- This part is the outer end wall of a hand-wound coil on a square iron core. It keeps the turns in place and insulates them from the housing.
- Core: 16 × 16 mm with 2 mm corner radii. The part slides on from the end and stays there.
- Winding: 26.8 mm square over its tape, with corners of about 8 mm radius.
- Position, measured along the core from the motor's centre: the outer face lies at 65 mm. The housing behind it is a hollow sphere of 68 mm radius about that centre. Behind the lower edge of the eight lowest coils, the sphere runs with a 9 mm fillet into a flat ledge 48 mm below the centre.
- Two leads, each 1.2 mm thick and side by side, pass outward on one side. The pair's middle lies between 10.4 and 12.6 mm from the core's axis, depending on the pole.
- Heat: about 105 °C continuously and 140 °C at the end of a 10 s peak. Voltage: 24 V.
- Each motor has 24, so 120 a year.

A thin insulating frame does this job. It is milled from 1 mm phenolic laminate, which is stiff enough to face the winding once it is bonded to the core.

The outline is 27 mm square, so it just covers the 26.8 mm coil. Its 8 mm corners follow the winding and keep the outer face about 1 mm clear of the spherical housing. At the eight lowest coils the housing's fillet comes closer and leaves 0.6 mm. The opening is 16.2 mm, which leaves 0.1 mm a side for sliding on and for glue.

The leads leave through a slot 4.5 mm wide that starts 9 mm from the centre and is open at the edge. One slot serves every pole, and finished leads can be laid in from the side. Its inner corners have a 1.2 mm radius for a small cutter.

Only 0.9 mm of laminate remains between slot and opening, so the frame is weak there until bonded. The 140 °C peak is high for phenolic and needs a heat test.

CAD program (CadQuery, mm):

```python
"""Outer cheek. The leads leave by its slot. z = 0 is the inner face, 64 mm from the motor's centre, and z runs outward."""

import cadquery as cq

CORE_W, CORE_CORNER = 16, 2
COIL_W = 27
COIL_CORNER = 8
CHEEK_T = 1
CHEEK_PLAY = 0.1
LEAD_SLOT_W, LEAD_SLOT_FROM, LEAD_SLOT_CORNER = 4.5, 9, 1.2
CHEEK_BORE = CORE_W + 2 * CHEEK_PLAY


def rounded_plate(length, width, corner):
    return cq.Workplane("XY").rect(length, width).extrude(CHEEK_T).edges("|Z").fillet(corner)


lead_slot = rounded_plate(COIL_W, LEAD_SLOT_W, LEAD_SLOT_CORNER).translate((LEAD_SLOT_FROM + COIL_W / 2, 0, 0))

cheek = (
    rounded_plate(COIL_W, COIL_W, COIL_CORNER)
    .cut(rounded_plate(CHEEK_BORE, CHEEK_BORE, CORE_CORNER))
    .cut(lead_slot)
)

result = cheek
```
